Backup cells keep a robot's position in memory. They sit behind an opening in its rear plate, and this piece closes the opening and carries their holder.

- Datum: the opening's centre. The opening is 70 mm wide and 66 mm high.
- Four posts with M4 threads stand 2 mm proud of the plate, at (±40, ±38).
- A foam seal lies between plate and door.
- The holder, 64 × 58 mm, has two M3 brass inserts, 4 mm long, at (0, ±16). With cells it weighs about 110 g.
- Cells are changed on site with a hex key, and the holder should come out with them.
- Dry indoor use, with knocks in transport. 800 a year.

A flat plate is enough, so I laser-cut it from 2 mm DC01 steel, deburr it and paint it. It needs no bends, because the posts set its distance from the rear plate.

It measures 94 × 90 mm and so laps the opening by 12 mm on every side, which gives the foam a wide band. Four 4.5 mm holes take M4 screws into the posts. The corners are rounded to 5 mm.

Two 3.4 mm holes at (0, ±16) hold the cell holder from outside. With 2 mm of steel, an M3 × 6 screw reaches 4 mm into the insert, its full length. Door, holder and cells then come away as one unit.

CAD program (build123d, mm):

```python
"""Battery door."""

import math
from build123d import *

UP = (0, 0, 1)
PITCH = {3: 0.5, 4: 0.7, 5: 0.8, 6: 1.0, 8: 1.25, 10: 1.5}
CLEAR = {3: 3.4, 4: 4.5, 5: 5.5, 6: 6.6, 8: 9.0, 10: 11.0}
RUN_OUT = 4  # pitches drilled below a blind thread
DRAFT = 1.2


def drawn_in(height, angle=DRAFT):
    return height * math.tan(math.radians(angle))


BATTERY_DOOR = (94, 90)
DOOR_T = 2
DOOR_PITCH = (80, 76)
HOLDER_SCREWS = [(0, 16), (0, -16)]


def rounded(points):
    """A face on XY through corners (x, y) or (x, y, radius)."""
    runs = []
    for before, here, after in zip(points[-1:] + points[:-1], points, points[1:] + points[:1]):
        p = Vector(*here[:2])
        if len(here) < 3:
            runs.append([p])
            continue
        a, b = (Vector(*before[:2]) - p).normalized(), (Vector(*after[:2]) - p).normalized()
        half = math.acos(a.dot(b)) / 2
        leg = here[2] / math.tan(half)
        runs.append([p + a * leg, p + (a + b).normalized() * (here[2] / math.sin(half) - here[2]), p + b * leg])
    edges = []
    for run, following in zip(runs, runs[1:] + runs[:1]):
        if len(run) == 3:
            edges.append(Edge.make_three_point_arc(*run))
        edges.append(Edge.make_line(run[-1], following[0]))
    return Face(Wire(edges))


def oblong(x0, x1, y0, y1, radius):
    return rounded([(x0, y0, radius), (x1, y0, radius), (x1, y1, radius), (x0, y1, radius)])


def turned(profile):
    """A body of revolution about Z through corners (r, z) or (r, z, radius)."""
    return Solid.revolve(Plane.XZ * rounded(profile), 360, Axis.Z)


def drill(*patterns):
    """Cuts patterns of Holes from the part being built."""
    for holes in patterns:
        r, profile = holes.d / 2, [(0, 0)]
        if holes.seat:
            profile += [(holes.seat[0] / 2, 0), (holes.seat[0] / 2, holes.seat[1]), (r, holes.seat[1])]
        else:
            profile += [(r, 0)]
        if holes.kind == "tap":
            core, floor = r - PITCH[holes.d] / 2, holes.depth + RUN_OUT * PITCH[holes.d]
            profile += [(r, holes.depth), (core, holes.depth), (core, floor), (0, floor + drawn_in(core, 20))]
        else:
            profile += [(r, holes.depth), (0, holes.depth)]
        with Locations(*(Plane(mouth, z_dir=holes.way) for mouth in holes.at)):
            add(turned(profile), mode=Mode.SUBTRACT)


def plain_outline(size, radius):
    return oblong(-size[0] / 2, size[0] / 2, -size[1] / 2, size[1] / 2, radius)


def blank(outline, *openings):
    """A flat blank: its outline less holes (d, places) and windows."""
    with BuildSketch() as sketch:
        add(outline)
        for opening in openings:
            if isinstance(opening, Face):
                add(opening, mode=Mode.SUBTRACT)
            else:
                with Locations(*(place[:2] for place in opening[1])):
                    Circle(opening[0] / 2, mode=Mode.SUBTRACT)
    return sketch.face()


def flat_piece(face, thickness, *patterns):
    with BuildPart() as piece:
        extrude(face, thickness, dir=UP)
        drill(*patterns)
    return piece.part


def corners(width, height):
    return [(sx * width / 2, sy * height / 2) for sx in (1, -1) for sy in (1, -1)]


def battery_door_blank():
    return blank(plain_outline(BATTERY_DOOR, 5), (CLEAR[4], corners(*DOOR_PITCH)), (CLEAR[3], HOLDER_SCREWS))


result = flat_piece(battery_door_blank(), DOOR_T)
```
